A flat push rod at the back of a toy works a catch inside. This piece guides the rod and ends its stroke. x points forward from the cab's turning axis, y to the left, z up from the floor's top.

1. Where it is guided, the rod fills y = −2.3 to 8.6 and z = 4.4 to 5.9 mm. It slides along x.
2. At rest, the rod's steps, just outside that section on both sides, stand at x = −81. They must be stopped after 3 mm, against a push of 30 N acting up to 7 mm above the floor.
3. The floor is 0.8 mm sheet with two 2.1 mm holes on the middle line, at x = −88 and −82.
4. The rear wall, at x = −92.5, has a port 8 mm wide and 6.3 mm high on the middle line. The port is open at the floor, and the wall is lowered over this piece after it is fitted.
5. The rod's handle is at x = −102.5. Its riveted tail, 4.5 mm across and down to z = 2.9, is set from below after this piece is fitted.
6. Ahead of x = −73 the room belongs to the winch. The motor's upright plate, at y = −4.5 to −3.7, reaches further back, to x = −76.4.

Quantity: 30,000 a year.

One strip of 1.2 mm DC01 steel does both jobs. It is pierced, notched and bent in a progressive die, then nickel plated, and two 2 mm rivets hold it to the floor.

Its front end is bent up into a post 14.3 mm wide and 8 mm high, with its rear face at x = −78, where the rod's steps land after 3 mm. The slot, 11.2 × 1.8 mm, leaves the rod 0.15 mm on every side. The weakest place is the pair of 1.55 mm legs beside the slot. A 30 N push at 7 mm height bends them with 30 × 2.75 = 83 N mm, about 110 MPa, which soft sheet bears.

The strip runs out through the port, 6 mm wide, to a 14 mm ring under the handle. The ring's 10 mm hole lets a tool reach the handle's tail from below.

The part in CadQuery (millimetres):

```python
"""Rod guide."""

import cadquery as cq

STOUT = 1.2
THICK = 1.5
RIVET_HOLE = 2.1
HANDLE_X = -102.5
ROD_Z = 4.4
ROD_W = 6
EYE_D = 14
ROD_NECK = 4.6
CATCH_Y = 10.1
GUIDE_X = -78
GUIDE_RIVETS = (-88, -82)
GUIDE_WALL = 1.7
GUIDE_H = 8
NECK_Y = CATCH_Y - THICK

t, neck = STOUT, NECK_Y + ROD_NECK / 2
width = neck + 2 * GUIDE_WALL
r = t / 2
middle = (NECK_Y - ROD_NECK / 2) / 2

# Flat arm with the eye at its end
arm = (
    cq.Workplane("XY", origin=(HANDLE_X, 0, 0))
    .box(GUIDE_X - 4 - HANDLE_X, ROD_W, t, centered=(False, True, False))
    .union(cq.Workplane("XY", origin=(HANDLE_X, 0, 0)).circle(EYE_D / 2).extrude(t))
    .cut(cq.Workplane("XY", origin=(HANDLE_X, 0, 0)).circle(EYE_D / 2 - 2).extrude(t))
)

# Foot and post, bent from one strip
post = (
    cq.Workplane("XZ", origin=(0, middle, 0))
    .moveTo(GUIDE_X - 4, 0)
    .lineTo(GUIDE_X - r, 0)
    .tangentArcPoint((r + t, r + t))
    .lineTo(GUIDE_X + t, GUIDE_H)
    .lineTo(GUIDE_X, GUIDE_H)
    .lineTo(GUIDE_X, t + r)
    .tangentArcPoint((-r, -r))
    .lineTo(GUIDE_X - 4, t)
    .close()
    .extrude(width / 2, both=True)
)

# Slot for the rod
slot = cq.Workplane("XY", origin=(GUIDE_X + t / 2, middle, ROD_Z + THICK / 2)).box(
    2 * t, neck + 0.3, THICK + 0.3
)

rivets = (
    cq.Workplane("XY")
    .pushPoints([(x, 0) for x in GUIDE_RIVETS])
    .circle(RIVET_HOLE / 2)
    .extrude(t)
)

result = arm.union(post).cut(slot).cut(rivets)
```
